A delivery robot's drive wheel sits on a swing arm, and this part hinges that arm to the chassis. Measured from the corner where the 3 mm steel floor bends up into a front wall (3 mm inside radius), the level 10 mm hinge pin lies 34.5 mm up and 16 mm back, parallel to the wall; the arm is 32 mm wide, 34 mm over its bush flanges, swings 6 degrees each way, and its underside is 18.5 mm above the floor. The tyre comes within 29 mm of the wall, the motor can pull with 180 N in a plane 42 mm to one side of the arm's middle, and fixings can be reached only from under the floor. Mop water gets in, and 240 are needed a year.

The pin needs support on both sides of the arm, so the part is a fork. I mill it from 6061 bar in two set-ups and ream both ears in one pass, which keeps the bores in line.

The gap is 34.2 mm, 0.2 more than the bush flanges. Each ear is 7.9 mm thick. The offset pull loads one ear with 90 + 180 x 42 / 42 = 270 N, and 270 x 20.5 / 890 mm³ is only 6 MPa at its root.

The 14 mm base stays 3 mm clear of the arm at both ends of its swing and has two tapped M6 holes, 22 mm apart, for screws from below. The front face lies against the wall, which sets the block square, and a 3.5 mm chamfer at the heel clears the bend. At 26 mm long, the block stays 3 mm short of the tyre. Aluminium doesn't rust in mop water.

CAD program (OpenSCAD, mm):

```openscad
// Pivot block. Its origin lies in the corner of the chassis' well, whose front wall sets it square; its heel clears the bend.

$fn = 96;

LEAD_IN = 0.5;  // chamfer on the pin's bores; the fork's mouth has twice this
CHASSIS_T = 3;
FLOOR_Z = 36;
WELL = [-73, 125];
ARM_PIVOT = [-57, 73.5];
ARM_W = 32;
ARM_PIN_D = 10;
BLOCK_W = 50;
BLOCK_L = 26;
BLOCK_H = 45;
BLOCK_BASE = 14;
BLOCK_FORK = ARM_W + 2.2;
BLOCK_HEEL = 3.5;
BLOCK_PITCH = 22;
FAR = 1200;  // longer than anything that is cut
eps = 0.01;

BLOCK_PIN = [ARM_PIVOT[0] - WELL[0], ARM_PIVOT[1] - FLOOR_Z - CHASSIS_T];

// A slot along y, open at the top and chamfered at its mouth.
module fork_gap(width, floor_z, mouth, lead_in) {
    half = width / 2;
    top = half + lead_in + eps;
    rotate([90, 0, 0])
        linear_extrude(2 * FAR, center = true)
            polygon([
                [-half, floor_z],
                [half, floor_z],
                [half, mouth - lead_in],
                [top, mouth + eps],
                [-top, mouth + eps],
                [-half, mouth - lead_in]
            ]);
}

// A bore along x through the given width, chamfered at its two outer rims.
module pin_bore(d, width, lead_in) {
    rotate([0, 90, 0]) {
        cylinder(d = d, h = width + 2 * eps, center = true);
        for (side = [0, 1])
            mirror([0, 0, side])
                translate([0, 0, width / 2 - lead_in - eps])
                    cylinder(r1 = d / 2 - eps, r2 = d / 2 + lead_in + eps, h = lead_in + 2 * eps);
    }
}

difference() {
    rotate([90, 0, 90])
        linear_extrude(BLOCK_W, center = true)
            polygon([
                [BLOCK_HEEL, 0],
                [BLOCK_L, 0],
                [BLOCK_L, BLOCK_H],
                [0, BLOCK_H],
                [0, BLOCK_HEEL]
            ]);

    fork_gap(BLOCK_FORK, BLOCK_BASE, BLOCK_H, 2 * LEAD_IN);

    for (x = [-BLOCK_PITCH / 2, BLOCK_PITCH / 2])
        translate([x, BLOCK_PIN[0], -1])
            cylinder(d = 6, h = BLOCK_BASE + 2);

    translate([0, BLOCK_PIN[0], BLOCK_PIN[1]])
        pin_bore(ARM_PIN_D, BLOCK_W, LEAD_IN);
}
```
